- Carries one row of magnets in a servo motor and closes their flux. Two rows, 95 mm long together, sit end to end and must stand 7.5° apart; one part should serve for both.
- Shaft: 26.03 diameter. A 4 mm wide key stands 1.5 above it and reaches 10 mm into each core.
- Magnets: eight arcs of 40°, 3.95 thick, 47.3 long, inner radius 19.05, glued on at even spacing.
- Outside limit: 46 diameter, over the magnets.
- Load: 9.6 N m for each row at peak, 5,000 rpm, 119 N outward on each magnet.
- Low inertia wanted.
- 40,000 a year.

One shape can make both rows if it is turned end for end. One of its eight ribs therefore stands 3.75° beside the keyway, and the flipped core puts its row 7.5° from the first.

Ribs, keyway and outline are all straight along the axis, so the core is pressed from iron powder and sintered; only the bore is turned afterwards. It is 47.5 long and 38 outside, which leaves 0.05 mm of glue under the magnets. The ribs are 1 mm high and about 1.6 wide: they place the magnets and fill most of the 5° between them.

The bore is 26, shrunk on the 26.03 shaft, and this fit carries the torque. The keyway is 4.04 wide and 1.8 deep, clear of the key's top, because the key only sets the angle.

The model, in build123d:

```python
"""Rotor core."""

import math
from build123d import *

LEAD_IN = 0.5
TEETH = 12
SHEET_T = 0.5
SHEETS = 190
STACK_L = SHEETS * SHEET_T
POLES, MAGNET_ARC, MAGNET_T, MAGNET_ROWS, GLUE = 8, 40, 4, 2, 0.05
SKEW = 360 / math.lcm(TEETH, POLES) / MAGNET_ROWS
CORE_D = 38
CORE_BORE = 26
CORE_L = STACK_L / MAGNET_ROWS
CORE_RIB_H = 1
CORE_KEY_W = 4
CORE_KEY_DEEP = 2.5
CORE_KEY_PLAY = 0.04
ROTOR_D = CORE_D + 2 * MAGNET_T


def polar(radius, angle):
    return radius * math.cos(math.radians(angle)), radius * math.sin(math.radians(angle))


def outline(points, plane=Plane.XY):
    """A sketch through corners (u, v), or (u, v, radius) where they are rounded."""
    with BuildSketch(plane) as sketch:
        Polygon(*[p[:2] for p in points], align=None)
        for u, v, radius in (p for p in points if len(p) == 3):
            fillet(sketch.vertices().sort_by_distance((u, v, 0))[0], radius)
    return sketch.sketch


def section(points):
    """Half of a round piece's section, as (radius, z)."""
    return outline(points, Plane.XZ)


def ring_section(bore, outside, width, edge):
    a, b = bore / 2, outside / 2
    return section([(a, edge), (a + edge, 0), (b - edge, 0), (b, edge), (b, width - edge), (b - edge, width), (a + edge, width), (a, width - edge)])


def core_outline():
    """Ribs place the magnets. One of them stands half the skew beside the keyway, so a core that is turned end for end staggers its row."""
    rib = 360 / POLES - MAGNET_ARC - 2 * math.degrees(GLUE / (CORE_D / 2))
    with BuildSketch() as ribs:
        with PolarLocations(0, POLES, SKEW / 2):
            Polygon((0, 0), polar(CORE_D, -rib / 2), polar(CORE_D, rib / 2), align=None)
        Circle(CORE_D / 2 + CORE_RIB_H, mode=Mode.INTERSECT)
        Circle(CORE_D / 2)
    return ribs.sketch


def core_bore(d):
    with BuildSketch() as bore:
        Circle(d / 2)
        RectangleRounded(CORE_KEY_W + CORE_KEY_PLAY, CORE_BORE / 2 - CORE_KEY_DEEP + CORE_KEY_W + 0.3, 0.3, align=(Align.CENTER, Align.MIN))
    return bore.sketch


with BuildPart() as core:
    extrude(core_outline() - core_bore(CORE_BORE), amount=CORE_L)
    revolve(ring_section(CORE_BORE, ROTOR_D, CORE_L, LEAD_IN), Axis.Z, mode=Mode.INTERSECT)

result = core.part
```
